This wheel turns once an hour in a small clock and drives the next pinion 60/7 times as fast. It sits on the centre pinion, whose seat is 3.52 mm in diameter and whose leaves end in a shoulder 5.1 mm across.

Heights are from the front plate's inner face: shoulder at 6.6 mm, top of the barrels below at 6.2 mm, next wheel above at 8.5 mm. The driven pinion has 7 leaves of module 0.3, shifted out by 0.6 module, at 10.05 mm centres. Its leaves run from 4.9 to 8.5 mm. A winding arbor stands in the way beyond radius 10.9 mm.

Torque is at most 10.7 N mm, which is 1.2 N at the teeth. The wheel must not work loose on its pinion. We build 20,000 clocks a year with one each.

The ratio and the seven-leaf pinion fix 60 teeth of module 0.3. They are shifted in by 0.6 module to match the pinion at the standard centres. The tips then lie at radius 9.1 mm, 1.8 mm clear of the winding arbor.

I blank the wheel from 0.6 mm brass C260 and hob the teeth in stacks, which suits a flat wheel. The 3.5 mm bore is a light press on the seat, and the pinion's end is then spread over it. The hub is 5.6 mm across, so it covers the whole 5.1 mm shoulder and the wheel sits square.

Four 1.6 mm arms join hub and rim; the windows between them take out weight. The rim keeps 1 mm of brass under the tooth roots, which supports the teeth under the hob. Window corners have 0.5 mm radii for the punch. The bore must be true within 0.04 mm and the tips within 0.06 mm, to hold the depth of mesh.

The model, in CadQuery:

```python
"""Centre wheel. z = 0 is its underside, on the pinion's shoulder, 6.6 mm above the front plate's inner face."""

from math import acos, cos, degrees, pi, radians, sin, tan
import cadquery as cq


def polar(r, angle):
    return (r * cos(radians(angle)), r * sin(radians(angle)))


WHEEL_T = 0.6
MODULE, SHIFT, BACKLASH = 0.3, 0.6, 0.03  # pinions are shifted out, wheels in
WHEEL_N = 60
CENTRE_BORE = 3.5


def gear(teeth, thickness):
    """Involute wheel with a tooth on +x."""
    shift, angle = -SHIFT, radians(20)
    base, root = MODULE * teeth / 2 * cos(angle), MODULE * (teeth / 2 + shift - 1.25)
    tip = MODULE * (teeth / 2 + 1 + shift)
    half = (pi / 2 + 2 * shift * tan(angle) - BACKLASH / MODULE) / teeth + tan(angle) - angle
    middle = (base + tip) / 2
    low, mid, high = [degrees(half - tan(acos(base / r)) + acos(base / r)) for r in (base, middle, tip)]

    outline = cq.Workplane("XY").moveTo(*polar(root, -180 / teeth))
    for k in range(teeth):
        a = k * 360 / teeth
        outline = (
            outline.lineTo(*polar(root, a - low))
            .lineTo(*polar(base, a - low))
            .threePointArc(polar(middle, a - mid), polar(tip, a - high))
            .threePointArc(polar(tip, a), polar(tip, a + high))
            .threePointArc(polar(middle, a + mid), polar(base, a + low))
            .lineTo(*polar(root, a + low))
            .lineTo(*polar(root, a + 180 / teeth))
        )
    return outline.close().extrude(thickness)


def windows(hub, rim, thickness, width=1.6):
    """The openings between four arms."""
    return (
        cq.Workplane("XY")
        .circle(rim)
        .circle(hub)
        .extrude(thickness)
        .cut(cq.Workplane("XY").rect(2 * rim, width).extrude(thickness))
        .cut(cq.Workplane("XY").rect(width, 2 * rim).extrude(thickness))
        .edges("|Z")
        .fillet(0.5)
    )


result = (
    gear(WHEEL_N, WHEEL_T)
    .cut(windows(2.8, 7.4, WHEEL_T))
    .faces(">Z")
    .workplane(origin=(0, 0, 0))
    .hole(CENTRE_BORE)
)
```
